A touchscreen head sits on a hollow steel neck whose top is cut at 30°, and a plate must close that cut and give the head a firm seat. With the middle of the head's screw pattern as datum and y up the slope, the neck's 1.5 mm walls have their outer faces at x ±57 and at y −46 and +40. The head's back is 1.5 mm sheet, held by four M5 × 8 screws driven from inside the head at x ±46, y ±28; its cable grommet has a flange of 70 × 30 mm, 2 mm thick, centred at y −22, which stands down into the joint. A 40 N push at the head's edge, 118 mm from the datum, is the worst load, and 200 are needed a year, painted white with the neck.

The push gives 40 × 0.118 = 4.7 Nm, which is 84 N on a pair of screws 56 mm apart. Wall sheet of 1.5 mm would hold barely two threads, so I use 5 mm S235 and tap the four M5 holes in it, more than six pitches deep. The 8 mm screws pass the head's sheet and the whole plate, and no nut has to be held inside the neck.

It is laser cut to 126 × 100 mm. That stands out past the neck's walls on all sides, by nearly 4 mm at the least, and leaves a ledge for the weld. Mild steel welds to the neck and is coated with it.

The window is a slot of 74 × 34 mm. It clears the grommet's flange by 2 mm all round, so the head lies flat on the plate, and leaves about 7 mm of steel to the nearest threads. The corners are rounded 5 mm, and tumbling breaks the edges.

The model, in CadQuery:

```python
"""Neck plate."""

import cadquery as cq

NECK_PLATE, NECK_PLATE_Y, NECK_SCREWS, NECK_WAY, NECK_WINDOW = (126, 100, 5), 19, (92, 56), (0, -3), (64, 24)


def make_neck_plate():
    w, h, t = NECK_PLATE
    window = [size + 10 for size in NECK_WINDOW]
    opening = (
        cq.Workplane("XY")
        .center(NECK_WAY[0], NECK_WAY[1] - NECK_PLATE_Y)
        .slot2D(*window)
        .extrude(t)
    )
    screws = cq.Workplane("XY").rarray(*NECK_SCREWS, 2, 2).circle(5 / 2).extrude(t)
    return (
        cq.Workplane("XY")
        .box(w, h, t, centered=(True, True, False))
        .edges("|Z")
        .fillet(5)
        .cut(opening)
        .cut(screws)
    )


result = make_neck_plate()
```
